One ring goes at each end of a magnet rotor. It gives the balancer a place for correction weights and stops the magnets from creeping out endways.
- Shaft seat: 32.04 diameter; the ring is pushed on from the rear and must stay put at 3,000 rpm.
- In front, the ring fills a 3 mm space between the rotor iron and a 36 mm shaft collar.
- The iron is 65 across. The magnets lie on it, between radius 32.5 and 36.5, and end flush with it.
- Nothing may reach beyond 73 diameter, as the stator is close.
- It must not lead the magnets' flux across their ends.
- Up to 100 °C. Both ends use the same ring, so 40,000 a year.

Plain steel against the magnets' ends would short their flux, so the ring is 304 stainless, which is nearly non-magnetic. It is a flat 3 mm disc, pierced and blanked. A punched edge is too rough for a press fit, so the bore is then turned to 32 mm, which leaves 0.04 mm of grip. A 0.5 mm chamfer on one side leads it onto the shaft.

The outside is 68 mm. That covers the inner 1.5 mm of each magnet's end, enough for a stop, and stays well inside the 73 mm limit.

Ten 5 mm holes lie at a radius of 27 mm. A steel plug filling one adds 0.46 g, or about 12 g mm of correction, so no one has to drill near the magnets.

CAD program (FreeCAD, mm):

```python
"""Balance ring."""

import math

import FreeCAD as App
import Part
from FreeCAD import Vector

LEAD_IN = 0.5
CORE_SEAT_D = 32
POLES = 10
BALANCE_D, BALANCE_T, BALANCE_HOLE_D, BALANCE_HOLE_R = 68, 3, 5, 27

ring = Part.makeCylinder(BALANCE_D / 2, BALANCE_T)

holes = []
for i in range(POLES):
    a = 2 * math.pi * i / POLES
    pos = Vector(BALANCE_HOLE_R * math.cos(a), BALANCE_HOLE_R * math.sin(a), 0)
    holes.append(Part.makeCylinder(BALANCE_HOLE_D / 2, BALANCE_T, pos))
ring = ring.cut(holes)

ring = ring.cut(Part.makeCylinder(CORE_SEAT_D / 2, BALANCE_T))
ring = ring.cut(
    Part.makeCone(CORE_SEAT_D / 2, CORE_SEAT_D / 2 + LEAD_IN, LEAD_IN, Vector(0, 0, BALANCE_T - LEAD_IN))
)

result = ring.removeSplitter()
Part.show(result)
```
